- Fixed core of a small outrunner motor: carries stator and bearings on an aircraft's arm. z = 0 is the arm's top face; sizes in mm.
- Three M2 screws on an 18 circle come up through the arm and project 3.
- Two bearings, 3 x 7 x 3, have their outer faces at z = 0 and z = 13.1. The rotor's thrust, 6.2 N, pulls the lower one upward.
- The stator, 8 high, sits at z = 4.5 and is glued. Its bore is 9.04, with a flat 4.24 from the axis on the -x side.
- Windings hang down to z = 3.5 outside radius 5.7. Their wires leave toward -x, from radius 6.5 outward.
- The bell turns above z = 4, with 0.2 of air between magnets and stator.
- Reaction torque 0.08 N m.
- 1,600 a year.

With an air gap of 0.2 mm, the bearing seats and the stator's tube must share one axis, so I turn the part from 6061 bar and then mill the feet and the flat.

The tube is 9 mm across. Bearing seats of 6.99 mm enter from both ends, and the 6.2 mm bore between them leaves shoulders 0.4 mm wide; the lower one takes the thrust. A 10.6 mm step carries the stator inside the ring of winding wires. The flat, 4.2 mm from the axis, fixes the stator's angle and still leaves 0.7 mm of wall at the upper bearing.

Three feet, 3 mm thick and 4.6 wide, stay 0.5 mm below the coils and 1 mm below the bell. One points toward +x, so the wires leave between the other two. The M2 threads go through the full 3 mm. The torque puts only 0.08 / 0.009 / 3 = 3 N on each screw.

The part in FreeCAD (millimetres):

```python
"""Motor base."""

import math
import FreeCAD as App
import Part
from FreeCAD import Vector

MOTOR_PCD = 18
FOOT_HIGH, FOOT_WIDTH, BASE_HUB, STATOR_SEAT, TUBE_D, TUBE_TOP = 3, 4.6, 12, 10.6, 9, 13.1
TUBE_FLAT = 4.2  # from the axis; it turns the stator's lead-out toward the arm
BEARING_D = 7
BEARING_WIDE = 3
BASE_BORE = 6.2
BEARING_SEAT = BEARING_D - 0.01  # N7
STATOR_Z = 4.5
BREAK = 0.2
Z = Vector(0, 0, 1)


def turned(profile):
    """A solid of revolution about z from (radius, z) corners."""
    points = [Vector(r, 0, z) for r, z in profile]
    return Part.Face(Part.makePolygon(points + points[:1])).revolve(Vector(), Z, 360)


def polar(shape):
    """Three copies of a shape, evenly spaced about z."""
    return [shape.rotated(Vector(), Z, angle) for angle in (0, 120, 240)]


reach, half = MOTOR_PCD / 2, FOOT_WIDTH / 2
arm = Part.Face(Part.Wire([
    Part.makeLine(Vector(0, -half, 0), Vector(reach, -half, 0)),
    Part.Arc(Vector(reach, -half, 0), Vector(reach + half, 0, 0), Vector(reach, half, 0)).toShape(),
    Part.makeLine(Vector(reach, half, 0), Vector(0, half, 0)),
    Part.makeLine(Vector(0, half, 0), Vector(0, -half, 0)),
])).extrude(Vector(0, 0, FOOT_HIGH))
foot = Part.makeCylinder(BASE_HUB / 2, FOOT_HIGH).multiFuse(polar(arm)).removeSplitter()
corners = [e for e in foot.Edges
           if abs(math.hypot(e.CenterOfMass.x, e.CenterOfMass.y) - BASE_HUB / 2) < 1e-3]
foot = foot.makeFillet(2.5, corners)

stator_seat = Part.makeCylinder(STATOR_SEAT / 2, STATOR_Z)
tube = Part.makeCylinder(TUBE_D / 2, TUBE_TOP)
tube = tube.makeChamfer(BREAK, [e for e in tube.Edges if e.BoundBox.ZMin > TUBE_TOP - 1e-3])
part = foot.multiFuse([stator_seat, tube]).removeSplitter()
part = part.cut(Part.makeBox(TUBE_D, TUBE_D, TUBE_TOP, Vector(-TUBE_FLAT - TUBE_D, -TUBE_D / 2, STATOR_Z)))

seat, bore, c = BEARING_SEAT / 2, BASE_BORE / 2, BREAK
part = part.cut(turned([(0, 0), (seat + c, 0), (seat, c), (seat, BEARING_WIDE), (bore, BEARING_WIDE),
                        (bore, TUBE_TOP - BEARING_WIDE), (seat, TUBE_TOP - BEARING_WIDE),
                        (seat, TUBE_TOP - c), (seat + c, TUBE_TOP), (0, TUBE_TOP)]))
for hole in polar(Part.makeCylinder(1, FOOT_HIGH + 2, Vector(MOTOR_PCD / 2, 0, -1))):  # M2
    part = part.cut(hole)

result = part
Part.show(result)
```
